Joins a leg to its crank on a robot that runs on water. The leg turns once round the crank in every stride, 12 times a second, with water as the only lubricant.

Distances are from the leg's inner face toward the hull, in mm.
- Leg: a bar of glass-filled nylon, 3 thick, with a 3.0 hole, chamfered to 3.6 at both faces. The pin turns with the leg.
- Crank: two flanged acetal bushes with a bore of 3.0. The outer one reaches from 0.1 to 2.8, the inner one from 9.7 to 12.4.
- The pin also keeps the leg from sliding off, with about 0.1 of end play.
- The leg must come off the crank for repair, and go on again from outside.
- Room toward the hull: up to 18.
- Load: 9 N across the pin, in the middle of the leg's thickness.
- 20 a year; it swings with the leg, so mass counts.

Bending is slight: 9 N acts 3 mm from the middle of the outer bush and makes about 10 MPa in a 3 mm pin. Wear matters more. The outer bush carries some 12 N on 3 × 2.7 mm, or 1.5 MPa at 0.11 m/s, which wet acetal should bear.

I turn the pin from 7075 aluminium, at about a third of a steel pin's mass. Its journal is 2.96, for a running fit.

At the leg's end a knurled seat, 3.03 across and 3 long with its lead-in, is pressed into the nylon so that the pin can't turn there. A thin head, 4 across, stops it from being pulled through toward the hull.

At the other end a groove 12.4 from the leg takes an E-clip, just past the inner bush. Pull off this clip and the rocker's, and the leg comes away with its pin; only the cable to its ankle motor still ties it to the hull. The tip has a 0.3 lead-in to find the bushes.

The part in build123d (millimetres):

```python
"""Crank pin. Its seat is knurled.
z = 0 is the leg's inner face, and the hull lies toward -z. LEG_OUT, to the middle of the leg's thickness, and both CRANK_BOSS places are measured from the robot's centre plane."""

from build123d import *

PLAY = 0.04
FLOAT = 0.1
NYLON_PRESS = 0.03
LEAD_IN = 0.3
LEG_OUT = 50.5
LINK_T = 3
PIN_D = 3
PIVOT_FLANGE_T = 0.4
CLIP_GROOVE = 1.9
CLIP_T = 0.5
CLIP_PLAY = 0.05
PIN_TAIL = 1
PIN_HEAD_D = 4
PIN_HEAD_T = 0.4
CRANK_BOSS_IN = 37
CRANK_BOSS_OUT = LEG_OUT - LINK_T / 2 - FLOAT - PIVOT_FLANGE_T
JOURNAL = PIN_D - PLAY
CRANK_JOURNAL = CRANK_BOSS_OUT - CRANK_BOSS_IN + 2 * PIVOT_FLANGE_T + FLOAT


def journal_profile(length):
    """From a pin's tip up to z = 0: the groove of its E-clip, and the journal."""
    groove_end = length + CLIP_T + CLIP_PLAY
    tip = groove_end + PIN_TAIL
    return [(JOURNAL - 2 * LEAD_IN, -tip), (JOURNAL, LEAD_IN - tip), (JOURNAL, -groove_end), (CLIP_GROOVE, -groove_end), (CLIP_GROOVE, -length),
            (JOURNAL, -length), (JOURNAL, 0)]


CRANK_PIN_SEAT = [(PIN_D + NYLON_PRESS, LEAD_IN), (PIN_D + NYLON_PRESS, LINK_T), (PIN_HEAD_D, LINK_T), (PIN_HEAD_D, LINK_T + PIN_HEAD_T)]
corners = [*journal_profile(CRANK_JOURNAL), *CRANK_PIN_SEAT]

with BuildPart() as shaft:
    with BuildSketch(Plane.XZ):
        Polygon((0, corners[0][1]), *[(d / 2, z) for d, z in corners], (0, corners[-1][1]), align=None)
    revolve(axis=Axis.Z)

result = shaft.part
```
